A 5.2 kg battery slides into a delivery robot from the back, and this part keeps it there until a technician takes it out. Measure from the underside of the 12.7 mm base plate, at the middle of its rear edge. Two M5 threads in that edge are at x = ±36, 6.35 mm up. The battery stands on the plate, 136 mm wide, with its back 4 mm inside the edge. A foam pad, 80 × 46 and 6 mm thick, goes between, centred 60 mm up. The battery's hand grip starts 97 mm up and its sockets lie above that; both must stay free. The rear cover is held by two M4 screws that arrive from behind at x = ±30, 26 mm up. A knock of 5 g throws the battery back with 255 N. The yearly number is 3,000.

Everything this part meets lies in one plane, so a flat plate is enough: 96 × 88 mm, laser cut from 4.76 mm mild steel, tapped and zinc plated. It ends 9 mm below the grip, so the pack can be unplugged before the gate comes off and then pulled out by hand.

In the knock, 255 N acts at the pad, 53.7 mm above the screws. Across their two 5.5 mm holes that gives 13,700 / 321 = 43 MPa. Each M5 screw is pulled with about 1,200 N as the plate pivots on its lower edge.

The thickness also gives the cover's M4 screws nearly seven turns of thread, so no nuts can drop behind. The 6 mm pad is squeezed to 4 and stops the battery rattling.

CAD program (CadQuery, mm):

```python
"""Battery gate. With the rear shell and this off, the battery slides out at the back.

Drawn lying flat: y is up in the robot, from the base plate's underside, and z runs from the gate's rear face toward the battery.
CHASSIS_LOW and the 58 in GATE_WELL are heights above the floor.
"""

import cadquery as cq

SIDES = (1, -1)  # +x first, then -x
CLEAR = {3: 3.4, 4: 4.5, 5: 5.5, 6: 6.6, 8: 9}  # ISO 273 clearance holes
GATE_WELL = (30, 58)
CHASSIS_T = 12.7
CHASSIS_LOW = 32
GATE = (96, 88, 4.76)
GATE_SCREW = 36


def paired(points):
    """Points on the right side, then their mirror images."""
    return [(s * x, y) for s in SIDES for x, y in points]


wide, high, t = GATE
gate = (
    cq.Workplane("XY")
    .box(wide, high, t, centered=(True, False, False))
    .edges("|Z")
    .fillet(5)
    .faces(">Z")
    .workplane(origin=(0, 0, t))
    .pushPoints(paired([(GATE_SCREW, CHASSIS_T / 2)]))
    .hole(CLEAR[5])
    .pushPoints(paired([(GATE_WELL[0], GATE_WELL[1] - CHASSIS_LOW)]))
    .hole(4)
)

result = gate
```
